A robot's curved door turns on a hub about a fixed upright axis. Design the fixed member inside that hub; it also props the shelf above.

Measured up from the deck's top face:
- two ball bearings, 15 × 32 × 9 mm, at 4 to 13 and 27 to 36, with a loose spacer between them. The lower inner ring may be touched only inside 20.4 mm diameter.
- shelf's underside at 47. Deck and shelf each have a 5.5 mm hole on the axis.

Loads: belt pull up to 250 N at 12 mm up, its set tension included; 2.1 N m of tilt from the door; part of a 10 kg payload from the shelf.

With the shelf off, the hub and its bearings must lift off upward by hand for a new belt, yet stay put in use. Indoors, dry. One per robot, 2,000 a year.

Both bearings have to run on one line, so I turn their seats in a single chucking, from free-cutting steel. The seat is one journal 14.988 mm across, a sliding fit in the 15 mm bores, so the hub comes off by hand.

A 20 mm collar, 4 mm high, carries the lower inner ring and keeps clear of the outer one. Above the upper bearing a 12 mm groove takes a retaining clip, with 0.2 mm of play. Beyond it the spindle drops to 14 mm, so the bearings pass freely, and ends at 47 mm under the shelf.

Both ends are tapped M5 for a screw through deck and shelf. At the collar, belt and door together bend it with 250 × 8 + 2,100 = 4,100 N mm; over a section modulus of 327 mm³ that is 13 MPa. Zinc protects it, with the fits masked.

CAD program (FreeCAD, mm):

```python
"""Door spindle."""

import math
import FreeCAD as App
import Part
from FreeCAD import Vector

SHEET = 3
CORE = {5: 4.2, 6: 5}
DOOR_DECK_Z = 560
DOOR_TOP = DOOR_DECK_Z + SHEET
SPINDLE_D, SPINDLE_COLLAR, BEARING, BEARING_Z = 14, 20, (15, 32, 9), (4, 27)  # bearings 6002
BEARING_JOURNAL = BEARING[0] - 0.012
CLIP_D, CLIP_T, CLIP_Z = 12, 1.3, 36.2  # DIN 6799
SHELF_Z = 610


def tan(angle):
    return math.tan(math.radians(angle))


FLIP = App.Rotation(Vector(0, 1, 0), 180)
LEAD_IN, TAP_DEPTH, DRILL_DEPTH = 0.5, 16, 20
thread = 5

steps = [
    (SPINDLE_COLLAR, 0, BEARING_Z[0]),
    (BEARING_JOURNAL, BEARING_Z[0], CLIP_Z),
    (CLIP_D, CLIP_Z, CLIP_Z + CLIP_T + 0.05),
    (SPINDLE_D, CLIP_Z + CLIP_T + 0.05, SHELF_Z - DOOR_TOP),
]
bottom, top = steps[0][1], steps[-1][2]

cylinders = [Part.makeCylinder(d / 2, z1 - z0, Vector(0, 0, z0)) for d, z0, z1 in steps]
p = cylinders[0].multiFuse(cylinders[1:]).removeSplitter()

rims = [
    e for e in p.Edges
    if isinstance(e.Curve, Part.Circle)
    and min(abs(e.CenterOfMass.z - bottom), abs(e.CenterOfMass.z - top)) < 1e-4
]
p = p.makeChamfer(LEAD_IN, rims)

r = CORE[thread] / 2
hole = Part.makeCylinder(thread / 2, TAP_DEPTH).multiFuse([
    Part.makeCylinder(r, DRILL_DEPTH),
    Part.makeCone(r, 0, r * tan(31), Vector(0, 0, DRILL_DEPTH)),
]).removeSplitter()
for place in (App.Placement(Vector(0, 0, bottom), App.Rotation()), App.Placement(Vector(0, 0, top), FLIP)):
    p = p.cut(hole.transformed(place.toMatrix()))

result = p
Part.show(result)
```
